A robot thumb has its motor drive inside, and this part closes the drive's end and carries the hinge of the thumb's tip. Datum: the motor's axis at the joint with the motor case, y toward the thumb's pad, z outward. The case's section is 12 mm wide, from y -7.15 to 16.35. Four M1.6 x 20 socket screws pass at x ±4.2, y -5.43 and 14.45, with their heads seated at z 6.5. The 12 mm motor reaches z 5.3 and its tags z 6.7; a circuit board, 9.6 mm wide and 0.8 mm thick at y 7.55 to 8.35, reaches z 7.45. The tip turns on a 2 mm pin along x at y 5.95, z 13.9, in two flanged bushes of 3 mm outside diameter, 1.5 mm of each in this part. The tip's fork is 12.6 mm wide, and the bush flanges are 0.3 mm thick. Gripping loads the pin with about 190 N. It works indoors, and 2,000 are made a year.

Two pressed bushes must stay tight under 190 N, and the rest is a thin-walled tub, so one A380 die casting does both jobs. The tub has 1.05 mm walls and a 1 mm floor from z 7.6 to 8.6, which clears the board by 0.15 mm. Notches in the four corners take the screw heads. Its sides are open beside the motor, which is as wide as the part.

The hinge block is 11.7 mm wide. With the two flanges it leaves 0.15 mm of play on each side of the fork. One reamed bore of 2.98 mm runs right through it, so both bushes are in line and 0.02 mm tight. Each carries 95 N on 3 x 1.5 mm, which is 21 MPa on the casting. A tongue runs on from the block and covers the open side of the joint. A pocket cored from its end takes out metal away from the bore.

The part in build123d (millimetres):

```python
"""Thumb bracket. Here z points into the drive: the joint with the motor case lies at z -29.6, and the motor's axis at y -2.15."""

import math
from collections import namedtuple
from functools import cache
from build123d import *

Bore = namedtuple("Bore", "at along d depth kind lead", defaults=("drill", 0))  # kind: drill, ream, tap or face; lead: chamfer at the mouth
LEFT = (-1, 0, 0)
UP = (0, 0, 1)
DOWN = (0, 0, -1)
SIDES = (-1, 1)
PITCH = {1.6: 0.35, 2: 0.4, 3: 0.5, 6: 0.5}
DRAFT = 0.6  # degrees, on castings and small mouldings
SLOPE = math.tan(math.radians(DRAFT))
TIGHT = 0.02
THUMB_PIVOT = (43.5, 3.8)
PIN_D = 2
BUSH_WALL = 0.5
HALF, MODULE_FRONT, MODULE_BACK, MODULE_R = 6, -9.3, 14.2, 1.2
SEAM_Z = -29.6
END_Z = -38.2
WORM_Y = 8.5
GEAR_MODULE = 0.3
PINION_TEETH = 12
GEAR_TEETH = 27
INPUT_TEETH = (9, 23)
GEAR_PIN_Y = WORM_Y - GEAR_MODULE * (PINION_TEETH + GEAR_TEETH) / 2
MOTOR_Y = GEAR_PIN_Y - GEAR_MODULE * sum(INPUT_TEETH) / 2
MOTOR_D = 12
CASE_WALL = 1.05
CAP_FLOOR = 1
VENT_W, VENT_END = 6.6, -35.1
CASE_SCREWS = [(x, y) for x in (-4.2, 4.2) for y in (-7.58, 12.3)]
CASE_SCREW_Z, HEAD_ROOM = -36.1, 1.7
DRIVER_T = 0.8
DRIVER_Y = 5.4
THUMB_LUG_HALF = 5.85


def outline(points, plane=Plane.XY):
    """A face on the plane with corners (a, b) or (a, b, radius)."""
    if sum(p[0] * q[1] - q[0] * p[1] for p, q in zip(points, [*points[1:], points[0]])) < 0:
        points = points[::-1]
    corners, stops, edges = [Vector(*p[:2]) for p in points], [], []
    for k, (point, here) in enumerate(zip(points, corners)):
        if len(point) == 2:
            stops.append((here, here))
            continue
        u, v = (corners[k - 1] - here).normalized(), (corners[(k + 1) % len(corners)] - here).normalized()
        half = math.acos(u.dot(v)) / 2
        stops.append((here + u * (point[2] / math.tan(half)), here + v * (point[2] / math.tan(half))))
        edges.append(Edge.make_three_point_arc(stops[-1][0], here + (u + v).normalized() * (point[2] / math.sin(half) - point[2]), stops[-1][1]))
    edges += [Edge.make_line(a[1], b[0]) for a, b in zip(stops, [*stops[1:], stops[0]]) if (a[1] - b[0]).length > 1e-6]
    face = Face(Wire(edges))
    return plane * (face if face.normal_at().Z > 0 else -face)


def slab(points, half, plane=Plane.YZ):
    """An outline drawn out to both sides of its plane."""
    return Solid.extrude(outline(points, plane.offset(-half)), plane.z_dir * 2 * half)


def mirrored(points):
    """A whole outline from its right half."""
    return [*points, *((-p[0], *p[1:]) for p in reversed(points))]


def wedge(half, at, a, b, slope=SLOPE):
    """Right half of a strip from a to b, which is `half` wide at `at` and grows by the slope."""
    return [(half + (a - at) * slope, a), (half + (b - at) * slope, b)]


def rect(a0, a1, b0, b1, radius=0):
    return [(a, b, radius)[:3 if radius else 2] for a, b in ((a0, b0), (a1, b0), (a1, b1), (a0, b1))]


def drawn(points, plane, depth, draft=DRAFT):
    """An outline drawn out along its plane's normal (or against it), narrowing by the draft."""
    face = outline(points, plane)
    return Solid.extrude_taper(face if depth > 0 else -face, plane.z_dir * depth, draft)


def peg(at, along, d, length, draft=0.0):
    """A round pin that narrows by the draft."""
    plane = Plane(at, z_dir=along)
    if draft:
        return Solid.make_cone(d / 2, max(d / 2 - length * math.tan(math.radians(draft)), 0), length, plane)
    return Solid.make_cylinder(d / 2, length, plane)


def level(z):
    return Plane.XY.offset(z)


def depth_plane(y):
    """The x-z plane at y; its normal points to the front."""
    return Plane.XZ.offset(-y)


def drill_size(bore):
    """Diameter and full depth of the drill that goes ahead of a tap or reamer."""
    if bore.kind == "tap":
        return bore.d - PITCH[bore.d], bore.depth + 2 * PITCH[bore.d]
    return round(bore.d - 0.2, 1) if bore.kind == "ream" else bore.d, bore.depth


def bored(bores):
    """What drills, reamers, taps and countersinks take out."""
    cuts = []
    for bore in bores:
        d, depth = drill_size(bore)
        rim = [(0, -0.3), (bore.d / 2 + bore.lead + 0.3 * bool(bore.lead), -0.3), (bore.d / 2, bore.lead or 0.1), (bore.d / 2, bore.depth),
               (d / 2, bore.depth), (d / 2, depth), (0, depth + 0.3 * d * (bore.kind != "face"))]
        cuts.append(Plane(bore.at, z_dir=bore.along) * Solid.revolve(outline(list(dict.fromkeys(rim)), Plane.XZ), 360, Axis.Z))
    return cuts


def bush_seats(middle, along, half, d):
    """One reamed bore for the two bushes of a pin, with a lead-in at each mouth."""
    seat, way = d + 2 * BUSH_WALL - TIGHT, Vector(along)
    return [Bore(tuple(Vector(middle) - way * half), along, seat, 2 * half + 0.6, "ream", 0.2),
            Bore(tuple(Vector(middle) + way * half), tuple(-way), round(seat - 0.2, 1), 0.6, lead=0.3)]


def motor_room(end):
    return peg((0, MOTOR_Y, end), UP if end < SEAM_Z else DOWN, MOTOR_D + 0.1, abs(end - SEAM_Z) + 0.1, -DRAFT)


def case_tub(end, floor, vent_end):
    """A tub from the seam to `end`, with a window on each side of the motor and guides for the driver board."""
    way, depth, wall = math.copysign(1, end - SEAM_Z), abs(end - SEAM_Z), CASE_WALL
    with BuildPart() as tub:
        add(drawn(rect(-HALF, HALF, MODULE_FRONT, MODULE_BACK, MODULE_R), level(SEAM_Z), way * depth))
        add(drawn(rect(wall - HALF, HALF - wall, MODULE_FRONT + wall, MODULE_BACK - wall, 0.6), level(SEAM_Z), way * (depth - floor)), mode=Mode.SUBTRACT)
        for s in SIDES:
            for y in (DRIVER_Y - 1.05, DRIVER_Y + DRIVER_T + 0.05):
                add(drawn(rect(s * 4.35, s * 5.5, y, y + 1), level(end - way * (floor - 0.1)), -way * 2.1))
        add(slab([(MOTOR_Y - VENT_W / 2 - 0.15, SEAM_Z - way), (MOTOR_Y - VENT_W / 2, vent_end), (MOTOR_Y + VENT_W / 2, vent_end),
                  (MOTOR_Y + VENT_W / 2 + 0.15, SEAM_Z - way)], HALF + 1), mode=Mode.SUBTRACT)
        add(motor_room(vent_end), mode=Mode.SUBTRACT)
    return tub.part


@cache
def cap_tub():
    """The module's end, with a notch for a screw head in each corner."""
    middle, wall = (MODULE_FRONT + MODULE_BACK) / 2, CASE_WALL
    with BuildPart() as cap:
        add(case_tub(END_Z, CAP_FLOOR, VENT_END))
        for x, y in CASE_SCREWS:
            sx, sy, inner = math.copysign(1, x), math.copysign(1, y - middle), HEAD_ROOM
            add(drawn(rect(x - sx * (inner + wall), x + sx * 1.3, y - sy * (inner + wall), y + sy * 1.3, 0.9), level(END_Z + 0.5), CASE_SCREW_Z + 1 - END_Z - 0.5))
            add(drawn(rect(x - sx * inner, x + sx * 4, y - sy * inner, y + sy * 4, 1.6), level(END_Z - 0.1), CASE_SCREW_Z - END_Z + 0.1), mode=Mode.SUBTRACT)
            add(peg((x, y, SEAM_Z), DOWN, 1.95, SEAM_Z - CASE_SCREW_Z + 0.1, DRAFT), mode=Mode.SUBTRACT)
    return cap.part


BRACKET_BORES = bush_seats((0, THUMB_PIVOT[1], -THUMB_PIVOT[0]), LEFT, THUMB_LUG_HALF, PIN_D)


@cache
def thumb_bracket_casting():
    """The end cap of the thumb's module, with the tip's pivot and the tongue that shields the open joint."""
    y, z = THUMB_PIVOT[1], -THUMB_PIVOT[0]
    with BuildPart() as bracket:
        add(cap_tub())
        lug = slab([(y + 3.2, END_Z + 0.2), (y + 3.1, z - 2, 3.1), (-4.3, -50), (-5.6, -50.1, 0.5), (-5.75, END_Z + 0.2)], HALF + 1)
        add(lug & slab(mirrored([*wedge(THUMB_LUG_HALF, z, END_Z + 0.5, z - 2.6), (5, -50.5)]), 10, Plane.XZ))
        add(drawn(rect(-3.8, 3.8, -4.3, 0.9, 1), level(-51), 11.5, 2), mode=Mode.SUBTRACT)
        add(slab(mirrored([(0.8, -51), (0.7, -48.8, 0.6)]), 2, depth_plane(-5)), mode=Mode.SUBTRACT)  # the notch in the tongue's end
    return bracket.part


with BuildPart() as bracket:
    add(thumb_bracket_casting())
    add(bored(BRACKET_BORES), mode=Mode.SUBTRACT)

result = bracket.part
```
